Six upright ribs carry the arms of a survey drone. A third of the way up the hull they need a part that joins them all and gives the equipment deck a seat.

From the hull's centre, the ribs stand at 30° and every 60° on, each 2 mm thick. Each has a level ledge from radius 165 to 188, and steps up at both ends of it. On the ledge stands a tab, 10 mm long radially, 2 mm high, centred on radius 177. At full thrust each rib pushes inward here with up to 0.75 kN.

The deck and a plug panel lie on top. Their M4 screws come from above at radius 177: the deck's at 60°, 120°, 180°, 240° and 300°, the panel's at -20°, 0° and 20°. Both come out for service, and there is no reaching underneath. The part enters through a 398 mm hatch. We build 200 aircraft a year.

Six equal inward pushes suit a closed ring, which turns them into compression and some bending between the ribs. I cut it by laser from 2 mm 6061-T6: flat, stiff and without tooling.

It runs from radius 167 to 187, so it clears the ribs' steps and passes the hatch. Six slots of 10.6 × 2.6 mm drop over the tabs, with 0.3 mm all round for adhesive. Those slots are the weakest places. If the ring took the whole 0.75 kN from every rib, bending and compression there would add up to about 140 MPa, against 276 at yield.

Eight holes of 5.4 mm take M4 clinch nuts, pressed in from below before the ring is fitted. The nuts stay put, so deck and panel unscrew from above. The ring is as thick as the tabs are high, which leaves its top flush for the deck.

The model, in CadQuery:

```python
"""Inner ring."""

import math
import cadquery as cq

AZIMUTHS = [30 + 60 * k for k in range(6)]
GLUE = 0.2  # the slots leave one and a half times this on each side of a tab
PLATE = 2
RIB_TAB = 10
RING_RADII, DECK_SCREW_R, CLINCH_HOLE = (167, 187), 177, 5.4
PANEL_SCREWS = [-20, 0, 20]


def polar(radius, angle, centre=(0, 0)):
    return (centre[0] + radius * math.cos(math.radians(angle)), centre[1] + radius * math.sin(math.radians(angle)))


DECK_SPOTS, PANEL_SPOTS = ([polar(DECK_SCREW_R, a) for a in angles] for angles in ([a + 30 for a in AZIMUTHS[:-1]], PANEL_SCREWS))
RING_SPOTS = DECK_SPOTS + PANEL_SPOTS

ring = (
    cq.Workplane("XY")
    .circle(RING_RADII[1])
    .circle(RING_RADII[0])
    .pushPoints(RING_SPOTS)
    .circle(CLINCH_HOLE / 2)
    .polarArray(DECK_SCREW_R, AZIMUTHS[0], 360, 6)  # for the ribs' tabs
    .rect(RIB_TAB + 3 * GLUE, PLATE + 3 * GLUE)
    .extrude(PLATE)
)

result = ring
```
